While the adhesive sets, 14 arc magnets in a 46 mm rotor bore must keep an even pitch at their open end; features on the rotor's cap space the other end. Each magnet spans 21° of its 25.7° pitch, between radii of 21.2 and 22.95 mm. Taking the magnets' end faces as datum, a fixed resin foot stands 4.5 mm beyond them, and the epoxy skin that later buries this part in the flooded rotor is bored to 41.6 mm and reaches 3.5 mm beyond the datum. The yearly need is 3,000 pieces, from a mould without slides.

Once buried, the part carries no torque, so it needs only accuracy, no magnetism and a bond to epoxy. PBT with 30 % glass gives that, and at this volume a two-plate mould is cheaper than machining 14 fingers.

A ring 3 mm long lies against the magnets' ends, and the epoxy covers it by another 0.5 mm. Its 45.7 mm outside slips into the bore with 0.15 mm all round, and its 42.4 mm bore is level with the magnets' faces, so 0.4 mm of epoxy covers both.

Fourteen fingers reach 3 mm between the magnets. The gap there is 1.74 mm at its narrowest and a finger is 1.5 mm at its root, which leaves 0.12 mm a side. The tips taper to 1.2 mm to find their way in, and the taper also frees them from the mould. A flat 0.6 mm deep on the rim keeps the gate's scar off the rotor's bore.

The model, in CadQuery:

```python
"""Magnet spacer."""

import cadquery as cq

BODY_D = 50
TUBE_BORE = 46
POLES = 14
MAGNET_T = 1.8
SPACER_D, SPACER_L = 45.7, 3
FINGER_L, FINGER_W, FINGER_TIP_W = 3, 1.5, 1.2
GATE_FLAT = 0.6  # keeps the gate's scar off the tube
MAGNET_BORE = TUBE_BORE - 2 * MAGNET_T
POLE_PITCH = 360 / POLES


def finger_outline():
    """One of the spacer's fingers, seen from the axis; it tapers to find its way between two magnets."""
    return (-FINGER_W / 2, 0), (FINGER_W / 2, 0), (FINGER_TIP_W / 2, FINGER_L), (-FINGER_TIP_W / 2, FINGER_L)


def make_magnet_spacer():
    """z = 0 lies against the magnets' ends."""
    finger = (
        cq.Workplane("YZ")
        .workplane(offset=MAGNET_BORE / 4)
        .polyline(finger_outline())
        .close()
        .extrude(BODY_D / 2)
    )
    spacer = cq.Workplane("XY").circle(BODY_D / 2).extrude(-SPACER_L)
    for i in range(POLES):
        spacer = spacer.union(finger.rotate((0, 0, 0), (0, 0, 1), (i + 0.5) * POLE_PITCH))
    ring = (
        cq.Workplane("XY")
        .circle(SPACER_D / 2)
        .circle(MAGNET_BORE / 2)
        .extrude(SPACER_L + FINGER_L, both=True)
    )
    gate = (
        cq.Workplane("YZ")
        .workplane(offset=SPACER_D / 2 - GATE_FLAT)
        .rect(BODY_D, BODY_D)
        .extrude(BODY_D)
    )
    return spacer.intersect(ring).cut(gate)


result = make_magnet_spacer()
```
